- Seals a metal connector hood to the flat top of a motor against coolant spray, to IP65.
- All sizes are centred on the hood's footprint.
- The hood has a recess in its underside, 48 x 63.4 mm and 1.2 deep, with 3 mm corner radii. Its rim lands on the motor, so the gap is always 1.2.
- The hood's hollow opens into the recess and is 38 x 56.8 mm at that level. Leads and an earth terminal inside must stay free.
- Four M4 screws outside the recess pull the hood down.
- The motor's top reaches about 95 °C.
- The hood may come off for service, and the seal should spring back.
- 3,000 a year.

The gap is fixed at 1.2 mm, so the sheet's thickness sets the squeeze. A 1.5 mm sheet is pressed by 0.3, a fifth, which is enough to seal on a flat face without the four M4 screws having to fight it. FKM stands both the coolant and 95 °C and keeps its spring. The shape is flat, so one stroke of a steel-rule die cuts it.

The outline is 47.6 x 63 with 2.8 mm corners, 0.2 inside the recess all round, so that it drops in without buckling. The window is 39 x 57, just larger than the hood's hollow, and keeps the rubber's edge off the leads.

That leaves a band 4.3 mm wide along the sides and 3 mm at the ends. Its inner edge is free, so the squeezed rubber can bulge inward.

The part in FreeCAD (millimetres):

```python
"""Hood gasket."""

import FreeCAD as App
import Part
from FreeCAD import Vector

HOOD_HALF = 33
HOOD_R = 21
HOOD_WALL = 2.5
HOOD_END_WALL = 5
GASKET_T = 1.5
GASKET_RECESS = (48, 63.4)
GASKET, GASKET_WINDOW = [size - 0.4 for size in GASKET_RECESS], (2 * (HOOD_R - HOOD_WALL) + 2, 2 * (HOOD_HALF - HOOD_END_WALL) + 1)


def rounded_plate(width, length, radius):
    plate = Part.makeBox(width, length, GASKET_T, Vector(-width / 2, -length / 2, 0))
    corners = [e for e in plate.Edges if e.BoundBox.ZLength > GASKET_T / 2]
    return plate.makeFillet(radius, corners)


gasket = rounded_plate(*GASKET, 2.8).cut(rounded_plate(*GASKET_WINDOW, 1))

result = gasket
Part.show(result)
```
